In each wire terminal of a 25 A switch, a fixed copper tongue needs a part that draws the wire against it when a screw is turned. Use the tongue's wire side as datum.

The tongue is 5 mm wide and 1.5 mm thick. Copper wire of 1 to 6 mm² lies in front of it and needs at least 5 x 4 mm of clear opening. An M4 x 0.7 screw comes from behind and stands on the tongue's rear face. At 1.2 N m it gives about 1500 N, which must not pass into the plastic round it. The wire must then stand an 80 N pull.

The plastic pocket is 8.3 mm wide and 6.6 mm long in the wire's direction. It reaches from 5.4 mm in front of the datum to 8.7 mm behind it, and must hold the part at every opening.

A switch has six terminals, which makes 600,000 parts a year. They work inside a cabinet.

A closed steel loop round tongue and wire keeps the 1500 N within metal. It is cropped from 6 x 1.2 mm strip and folded. The two sides carry 1500 / (2 x 1.2 x 6) = 104 MPa in plain tension.

The strip's ends lap over each other behind the tongue, and the M4 thread runs through both. That gives 2.4 mm of thread, or 3.4 turns, where a single thickness would give 1.7. The part is case-hardened to protect the thread from repeated tightening, and zinc plated against rust. The floor under the wire bends and is stressed much higher, so it needs a torque test.

Fully open, the loop leaves 5.3 x 4.2 mm for the wire. It rises 4 mm, down to a gap of 0.2 mm, and so grips the thinnest wire too. It then still ends 0.3 mm short of the pocket's rear. At 7.7 mm wide in an 8.3 mm pocket, it cannot turn with the screw.

With friction of 0.2 on both sides, the wire holds about 2 x 0.2 x 1500 = 600 N against the 80 N pull.

CAD program (OpenSCAD, mm):

```openscad
// Terminal cage. Folded from strip; the thread runs through both of its lapped ends.
// z runs rearward on the screw's axis, y along the wire. z = 0 is the front face of the floor under the wire;
// fully open, it lies 5.4 mm in front of the tongue's wire side.

$fn = 96;

PLAY = 0.2;  // between the inner leaf's end and the cage's side
FIT = 0.1;  // three of these clear the tongue's rear face when fully open
STRIP_T = 1.5;
CAGE_T = 1.2;
CAGE_R = 0.6;
CAGE_H = 6;
LEAF_GAP = 0.2;
// IEC 60947-1 box terminal for 1 to 6 mm2 (gauge A5)
WIRE_W = 5.3;
WIRE_ROOM = 4.2;
SCREW_D = 4;
CAGE_ROOF = CAGE_T + WIRE_ROOM + STRIP_T + 3 * FIT;
CAGE_L = CAGE_ROOF + 2 * CAGE_T + LEAF_GAP;
eps = 0.01;

mid = CAGE_T / 2;
side = WIRE_W / 2 + mid;
inner = CAGE_ROOF + mid;
outer = CAGE_L - mid;

// Middle line of the cage's strip, from the inner leaf round to the outer one.
cage_line = [
    [WIRE_W / 2 - PLAY, inner],
    [-side, inner],
    [-side, mid],
    [side, mid],
    [side, outer],
    [-side - mid, outer]
];

// One face of the strip, d outside the middle line; every bend turns the same way.
function cage_face(d) =
    let (r = CAGE_R + mid, steps = $fn / 4)
    [
        cage_line[0] + [0, d],
        for (i = [1:4])
            let (
                a = 90 * i,
                centre = cage_line[i] - r * sqrt(2) * [cos(a + 45), sin(a + 45)]
            )
            for (k = [0:steps])
                let (b = a + 90 * k / steps)
                centre + (r + d) * [cos(b), sin(b)],
        cage_line[5] + [0, d]
    ];

function reversed(points) = [for (i = [len(points) - 1:-1:0]) points[i]];

module cage() {
    difference() {
        rotate([90, 0, 0])
            linear_extrude(CAGE_H, center = true)
                polygon(concat(cage_face(mid), reversed(cage_face(-mid))));
        translate([0, 0, CAGE_L / 2])
            cylinder(d = SCREW_D, h = CAGE_L / 2 + eps);
    }
}

cage();
```
